A plastic cup with a satellite receiver and compass rides on this post above a drone's deck. From the post's centre on the deck: two M2.5 button screws, with heads 4.7 mm wide and 1.4 high, come down 9.5 mm to either side into threads below the deck. On the same line, the cup is held by two M2 screws 4.2 mm to either side, which reach 3.5 mm below its floor. The cup's floor is 23 mm across and must clear the deck screws' heads. A cable hole's grommet begins 13.9 mm from the centre. A careless hand may push the cup's lid with 30 N, 12.5 mm above the post. The post itself must not be magnetic. It is out in the rain, and 120 are needed a year.

Aluminium doesn't disturb a compass, and the post is round, so it is turned from 6061 bar, then drilled and tapped in a jig and anodised.

A flange 25 mm across and 1 mm thick takes the deck screws in 2.7 mm holes and stays 1.4 mm short of the grommet. The post itself is 13.5 mm across, which leaves 0.4 mm to the screws' heads. At 5 mm high it holds the cup 2.6 mm above those heads.

The M2 holes are tapped right through, so no screw can bottom. For a push across the screws' line, 30 N x 12.5 mm tips the cup over the post's edge, 6.75 mm away. The two screws share 56 N, which is little for M2.

CAD program (CadQuery, mm):

```python
"""Satellite post."""

import cadquery as cq

M25_CLEAR = 2.7
DECK_SCREWS = [(0, y) for y in (-9.5, 9.5)]
POST_FLANGE_D, POST_FLANGE_T, POST_D, POST_H = 25, 1, 13.5, 5
CUP_SCREWS = [(0, -4.2), (0, 4.2)]

post = (
    cq.Workplane("XY")
    .circle(POST_FLANGE_D / 2)
    .extrude(POST_FLANGE_T)
    .faces(">Z")
    .workplane()
    .circle(POST_D / 2)
    .extrude(POST_H - POST_FLANGE_T)
    .faces(">Z")
    .workplane()
    .pushPoints(DECK_SCREWS)
    .hole(M25_CLEAR)
    .pushPoints(CUP_SCREWS)
    .hole(2)
)

result = post
```
